Inside a rubber shaft seal for a small gearbox, one stiff insert keeps the rubber pressed against its seat and carries the root of the lip. Heights are from the seat's shoulder.

- Seat: 67.5 mm bore, 4 mm deep. At least 0.6 mm of rubber must fit between insert and bore.
- Shaft: 59 mm land. The lip hangs from the insert's inner edge and needs at least 1 mm to the shaft.
- The whole seal is 3.7 mm wide, with at least 0.8 mm left in front of the insert for the rubber and its shallow pockets.
- The insert must not touch the shoulder.
- A mould core centres it from the inside, and the rubber has to bond to it.
- Load: the squeeze of a 0.15 mm press fit a side; no load from the shaft.
- Surroundings: grease, indoors.
- 6,000 needed a year.

A shallow cup does both jobs: its wall backs the rubber against the bore, and its floor reaches in to hold the lip. DC01 sheet, 0.4 mm thick, draws easily. The case is blanked, drawn, pierced and trimmed, then phosphated so that the rubber bonds.

The cup is 65.9 mm outside, which leaves 0.8 mm for rubber in the 67.5 mm bore. The hole in its floor is 61.8 mm, 1.4 mm a side from the shaft, so the lip has room to flex.

It is 2.3 mm high. Set with its trimmed edge 0.3 mm off the shoulder, it leaves 1.1 mm for rubber at the front of the 3.7 mm seal. The bend has an inside radius of 0.8 mm, twice the sheet's thickness, which suits the draw. The straight wall below it gives the mould core a round surface to centre on.

The model, in build123d:

```python
"""Seal case. z = 0 is its trimmed edge, 0.3 in front of the seat's shoulder; z rises toward the seal's front."""

from build123d import *

CASE_D, CASE_BORE_D, CASE_T, CASE_H, CASE_BEND_R = 65.9, 61.8, 0.4, 2.3, 0.8


def half_section(corners):
    """A half section to revolve about z, from (r, z) corners; a third number breaks that corner, or rounds it if negative."""
    with BuildSketch() as sketch:
        Polygon(*[c[:2] for c in corners], align=None)
        for r, z, size in (c for c in corners if len(c) == 3):
            corner = sketch.vertices().sort_by_distance((r, z, 0))[0]
            chamfer(corner, size) if size > 0 else fillet(corner, -size)
    return Plane.XZ * sketch.sketch


outside, inside = CASE_D / 2, CASE_D / 2 - CASE_T
half = half_section([(inside, 0), (outside, 0), (outside, CASE_H, -CASE_BEND_R - CASE_T), (CASE_BORE_D / 2, CASE_H),
                     (CASE_BORE_D / 2, CASE_H - CASE_T), (inside, CASE_H - CASE_T, -CASE_BEND_R)])
with BuildPart() as case:
    revolve(half, Axis.Z)

result = case.part
```
